- Lies inside the foot of a moulded plastic pedestal, one on each side, and spreads the force of the screws that hold it down.
- Datum: the foot's inner floor, midway between the two screws from above; x outward from the pedestal's middle, y along, z up, in mm.
- Floor strip: x 75 to 95, y -113 to 127, with a rounded inside corner at x 95.
- Two M4 screws come from above at x 88, y ±38.
- Two M3 screws come through the side wall at y ±50, z 3.
- A foam gasket under the foot pushes up with about 1.1 N per mm of length.
- Damp at times.
- Two per robot, 120 a year.

Without a stiff bar, the foam would lift the plastic foot between and beyond its two screws. I saw the bar 184 mm long from 20 x 6 mm 6063-T6 strip, mill it to 16.8 mm wide with its bevel, and drill and tap it in a jig.

Beyond each screw 54 mm stand free. A screw holds the bar down but hardly keeps it from tilting, so I take the bar as resting on two supports 76 mm apart. Its ends then rise by 1.1 · 54 · (3 · 54³ + 6 · 54² · 76 - 76³) / (24 · 69,000 · 302) = 0.16 mm, still little against foam that is squeezed by a millimetre.

The lower outer edge has a 1.5 mm bevel, so the bar sits flat in spite of the moulding's inside corner. It ends 0.2 mm short of the side wall. The M3 threads lie at mid-thickness and go 9 mm deep; their screws draw the wall to the bar and hold the bar in place while the pedestal is lowered.

The part in CadQuery (millimetres):

```python
"""Foot bar. Lies in the pedestal's foot and spreads the screws' force along its gasket."""

import cadquery as cq


def grid(u, v, centre=(0, 0)):
    """Four points, u and v to each side of a centre."""
    return [(centre[0] + i * u, centre[1] + j * v) for i in (1, -1) for j in (-1, 1)]


CLEAR = {2.5: 2.9, 3: 3.4, 4: 4.5, 5: 5.5, 6: 6.6}  # clearance holes, ISO 273 medium
PITCH = {2.5: 0.45, 3: 0.5, 4: 0.7, 5: 0.8, 6: 1, 8: 1.25, 12: 1.75}
WALL = 3
PEDESTAL_FOOT_X = 98
BAR_Y = 150
BAR_L = 184
BAR_T = 6
BAR_SCREW_Y = (-50, 50)
PEDESTAL_SCREWS = grid(88, 38, (0, BAR_Y))


def side(x):
    """A plane that looks along +x; its sketch has y and z."""
    return cq.Workplane("YZ", origin=(x, 0, 0))


def tapped(body, plane, d, at, depth):
    """Blind threads against the plane's normal; the drill goes two pitches further."""
    threads = plane.pushPoints(at).circle(d / 2).extrude(-depth)
    drills = plane.pushPoints(at).circle((d - PITCH[d]) / 2).extrude(-depth - 2 * PITCH[d])
    return body.cut(threads).cut(drills)


def foot_section(inner, outer, t):
    """Its bevel clears the moulding's inside corner."""
    bevel = 1.5
    return (
        cq.Workplane("XZ")
        .polyline([(inner, 0), (outer - bevel, 0), (outer, bevel), (outer, t), (inner, t)])
        .close()
    )


FOOT_BAR = (78, PEDESTAL_FOOT_X - WALL - 0.2, BAR_T)

bar = foot_section(*FOOT_BAR).extrude(BAR_L / 2, both=True)
bar = bar.cut(
    cq.Workplane("XY")
    .pushPoints([(x, y - BAR_Y) for x, y in PEDESTAL_SCREWS[:2]])
    .circle(CLEAR[4] / 2)
    .extrude(BAR_T)
)
bar = tapped(bar, side(FOOT_BAR[1]), 3, [(y, BAR_T / 2) for y in BAR_SCREW_Y], 9)

result = bar
```
